- Weather door of an outdoor electrical box. Datum: x from the middle, forward from the box's back, heights from 3 mm under the box. Positions hold for the door raised; it latches 1.5 mm lower and drops 20 mm to swing.
- Box: 365 mm wide, front edges 112 forward.
- Cap skirt: inner face 118.5 forward, lower edge at 1,056, roof at 1,070.5. Overlap at least 10 mm latched.
- Hinge leaves lie on the left side at x = -187; 3 mm rivets 106 forward, at heights 159.5, 172.5, 943.5, 956.5. The hinges earth the door.
- Latch hook, x = 178.3 to 180.3: passes 94 to 109 forward and carries an edge lying between 88 and 93.8, underside at height 1.
- Floor tab, 3 x 1.5 mm, at x = 124, 103 forward.
- Conduit fittings reach 92 forward at x = -114 (2-1/2 in, centred 48 forward) and x = 73 (1/2 in, centred 77 forward); the others stay within 88.
- 100 N down at the free edge; lifting under 70 N.
- 10,000 yearly.

Weight decides the sheet. In 1.5 mm galvanised steel the door is about 5.2 kg, 51 N to lift; 2 mm would need 68 N before friction. It is pierced and blanked in a die, its four edges are folded on a brake, and it is powder coated.

At 374 mm wide it clears the box by 3 mm on each side, and its 15 mm flanges lap the walls by 12 mm. The top edge at 1,068 stands 10.5 mm up behind the skirt when latched and 8 mm below it when dropped.

The bottom flange is 27 mm deep because it does the latching. A 4 x 17 mm slot passes the hook, and the 5 mm strip behind it is the edge that the hook carries. A 7 mm hole takes the floor's tab. Three notches, 5 mm deep, are there for the conduit fittings. Those at x = 140 and x = 73 are 26 mm wide, and the one at x = 73 clears its fitting. At x = -114 that width is too small: the 2-1/2 in fitting, 44 mm in radius, is 37 mm wide at the flange's rear edge, so the corners of a 26 mm notch strike it by 2 mm and the door cannot be raised to latch. The notch there is therefore 42 mm wide at its mouth, and clears the fitting by 1 mm.

Rivet holes are 3.1 mm. They and the hinge leaves' seats on the left flange must be masked from the powder: the door is earthed through them, and a coat of 0.06 mm would close the holes to 2.98 mm, too tight for the rivets.

CAD program (CadQuery, mm):

```python
"""Door."""

import cadquery as cq

T, R = 1.5, 1.5  # sheet nearest to 16 gauge, inside bend radius
CORNER = T + R + 1  # flanges end this far from a corner
PIP_AT = (124, -103)
DOOR_SIDE, DOOR_FACE, DOOR_FOOT, DOOR_TOP = 187, -115, 1, 1068
DOOR_FLANGE, DOOR_LIP, DOOR_SILL = 15, 12, 27
LIP_X = (-165, 178)
SILL_NOTCHES, SILL_NOTCH = (140, 73), (26, 5)
WIDE_NOTCH_X, WIDE_NOTCH = -114, (42, 5)  # clears the 2-1/2 in fitting
PIP_HOLE = 7
LATCH_SLOT, LATCH_SLOT_AT = (4, 17), (179.3, -101.5)
KNUCKLE_BORE = 5.6
KNUCKLE_R = KNUCKLE_BORE / 2 + T
HINGE = (-DOOR_SIDE - KNUCKLE_R, -89)
HINGE_Z = (111, 895)  # the pins' screws
LEAF_UP = 55
RIVET_Y, RIVET_PITCH, RIVET_HOLE = -17, 13, 3.1
LEAF_RIVETS = [(HINGE[1] + RIVET_Y, z + LEAF_UP + s * RIVET_PITCH / 2) for z in HINGE_Z for s in (-1, 1)]


def block(x, y, z, bends, r):
    """Box between the limits in x, y and z, with the edges at the bends rounded."""
    return (
        cq.Workplane("XY", origin=(x[0], y[0], z[0]))
        .box(x[1] - x[0], y[1] - y[0], z[1] - z[0], centered=False)
        .edges(bends)
        .fillet(r)
    )


def strip(outer, inner, bends):
    """Bent sheet between the limits of its outside and its inside."""
    return block(*outer, bends, T + R).cut(block(*inner, bends, R))


SILL_SIDE = DOOR_SIDE - T - R

inside = DOOR_FACE + T
flange, lip, sill = DOOR_FACE + DOOR_FLANGE, DOOR_FACE + DOOR_LIP, DOOR_FACE + DOOR_SILL
panel_z = (DOOR_FOOT + CORNER, DOOR_TOP - CORNER)
sill_x = (-SILL_SIDE, SILL_SIDE)

door = strip(
    ((-DOOR_SIDE, DOOR_SIDE), (DOOR_FACE, flange), panel_z),
    ((-DOOR_SIDE + T, DOOR_SIDE - T), (inside, flange), panel_z),
    "|Z and <Y",
)
door = door.union(
    strip(
        (LIP_X, (DOOR_FACE, lip), (DOOR_TOP - 10, DOOR_TOP)),
        (LIP_X, (inside, lip), (DOOR_TOP - 10, DOOR_TOP - T)),
        "<Y and >Z",
    )
)
door = door.union(
    strip(
        (sill_x, (DOOR_FACE, sill), (DOOR_FOOT, 10)),
        (sill_x, (inside, sill), (DOOR_FOOT + T, 10)),
        "<Y and <Z",
    )
)

sill_cuts = (
    cq.Sketch()
    .push([(x, sill - SILL_NOTCH[1] / 2) for x in SILL_NOTCHES])
    .trapezoid(*SILL_NOTCH, 45, angle=180)
    .reset()
    .push([(WIDE_NOTCH_X, sill - WIDE_NOTCH[1] / 2)])
    .trapezoid(*WIDE_NOTCH, 45, angle=180)
    .reset()
    .push([PIP_AT])
    .circle(PIP_HOLE / 2)
    .reset()
    .push([LATCH_SLOT_AT])
    .rect(*LATCH_SLOT)
    .reset()
)
door = door.cut(cq.Workplane("XY", origin=(0, 0, DOOR_FOOT)).placeSketch(sill_cuts).extrude(T))

rivets = (
    cq.Workplane("YZ", origin=(-DOOR_SIDE - 2 * T, 0, 0))
    .pushPoints(LEAF_RIVETS)
    .circle(RIVET_HOLE / 2)
    .extrude(4 * T)
)
result = door.cut(rivets)
```
